A small motor turns a scanning head through a round belt; we need the pulley for the motor, 300,000 a year.

Heights are from the motor's front face. Its shaft is 2 mm in diameter, knurled, and ends at 8 mm. The motor is screwed to a wall 1.5 mm thick. Two screw heads, 4 mm across and 8.5 mm from the axis, stand up to 3.1 mm.

The belt is a 2 mm silicone cord, and its middle runs at 6.8 mm. The driven wheel has an effective diameter of 56 mm and stands 46 mm away. The head turns at 300 rpm and needs 2.5 mN m, 10 mN m at peak. The motor should run near 1,400 rpm. Belt tension is 0.4 N a strand. A cover lies above at 11.7 mm.

Fourteen hundred rpm against 300 asks for 4.67:1, so the belt runs on an effective diameter of 12 mm. The peak of 10 mN m becomes 2.1 mN m here, a pull of 0.36 N at the belt. That is close to the strand tension, so the cord should wedge. The groove is a 60 degree vee, and its floor stays 0.1 mm clear of the cord, which leaves the flanks to grip.

The rims are 14 mm across and would foul the screw heads lower down. They start at 4.4 mm, 1.3 mm above the heads, on a slim hub of 5.4 mm that reaches down to 2.2 mm.

The bore is 1.94 mm and 5 mm long. The knurled shaft bites into it, and no screw is needed. Above the bore, a recess 2 mm deep keeps the walls even.

Acetal is tough enough for that press fit. The piece is injection moulded, with two jaws that form the groove.

The part in CadQuery (millimetres):

```python
"""Lidar pulley. It turns about z, and the motor's front face lies at z = 63.5."""

import cadquery as cq

LIDAR_Z = 59
BELT_Z = 70.3
BELT_PULLEY = 12

LIDAR_MOTOR_Z = LIDAR_Z + 4.5  # the motor's front face, high enough for its shaft to reach through the belt's plane


def belt_groove(d):
    """A vee that the 2 mm cord lies in with its middle on this diameter."""
    return [(d / 2 + 1, BELT_Z - 1.73), (d / 2 - 1.1, BELT_Z - 0.52), (d / 2 - 1.1, BELT_Z + 0.52), (d / 2 + 1, BELT_Z + 1.73)]


r = BELT_PULLEY / 2 + 1
pulley = (
    cq.Workplane("XZ")
    .polyline([
        (0.97, LIDAR_MOTOR_Z + 2.2),
        (2.6, LIDAR_MOTOR_Z + 2.2),
        (2.7, BELT_Z - 2.4),
        (r, BELT_Z - 2.4),
        *belt_groove(BELT_PULLEY),
        (r, BELT_Z + 2.4),
        (3.2, BELT_Z + 2.4),
        (3.1, BELT_Z + 0.4),
        (0.97, BELT_Z + 0.4),
    ])
    .close()
    .revolve(360, (0, 0, 0), (0, 1, 0))
)

result = pulley
```
